Belt tension on our linear axes is set by moving the idler. Please design the piece that carries the idler's post and can be shifted and locked.

It sits on the outer face of the axis bed. The post, 11.5 mm in diameter, stands on it through a slot in the bed, 18 mm long and 12 mm wide, and is held by a central M5 screw that comes down through the post. The belt's centre is 19 mm above the bed's outer face.

Taking the idler's axis in mid-adjustment as datum, the bed offers two M4 threads 16 mm towards the drive pulley and 23 mm to either side.

The idler must move 6 mm in all. In normal running the belt pulls it towards the pulley with up to 500 N. A fitter sets it with a hex key. Four per machine, 800 a year.

A flat plate with two slots is enough: slide it, then lock it. The slots are 10.5 by 4.5 mm, which gives an M4 screw the full 6 mm of movement. The M5 thread for the post goes through the plate.

The belt pulls 19 mm above the plate and tries to tip it. It pivots on its rear edge, 24 mm from the slots, so the two M4 screws share 500 × 19 / 24 = 396 N. Against sliding, two screws at about 3 kN each and a friction of 0.15 hold some 900 N; that friction is an assumption to be tested. A Z motor that stalls on its way down can pull with 2 × 480 = 960 N, which may shift the plate. The slack belt could then jump teeth and let the head drop, as the brake sits on the motor. So on Z the two screws, of class 8.8, must be tightened to 3 N·m: at about 4 kN each they hold 2 × 4000 × 0.15 = 1200 N. The test must show a friction of at least 960 / 8000 = 0.12, and after a stall the belt's tension is checked before the machine runs on.

The plate is 36 by 59 mm and 6 mm thick. Bending at the M5 thread comes to 396 × 16 / 324 = 20 MPa. In steel, 6 mm also gives the M5 screw more than seven turns of thread. It is laser-cut, drilled and tapped in a jig, and zinc-plated.

The part in CadQuery (millimetres):

```python
"""Tensioner."""

import cadquery as cq

BOTH = (-1, 1)
CLEARANCE = {3: 3.4, 4: 4.5, 5: 5.5, 6: 6.6, 8: 9}
TENSIONER_T, TENSIONER_SCREW, TENSIONER_TRAVEL = 6, (16, 23), 6

x, y = TENSIONER_SCREW
plate = (
    cq.Workplane("XY")
    .center(x / 2 + 2, 0)
    .rect(x + 20, 2 * y + 13)
    .extrude(TENSIONER_T)
    .edges("|Z")
    .fillet(3)
)
slots = (
    cq.Workplane("XY")
    .pushPoints([(x, side * y) for side in BOTH])
    .slot2D(CLEARANCE[4] + TENSIONER_TRAVEL, CLEARANCE[4])
    .extrude(TENSIONER_T)
)
tapped = cq.Workplane("XY").circle(5 / 2).extrude(TENSIONER_T)

result = plate.cut(slots).cut(tapped)
```
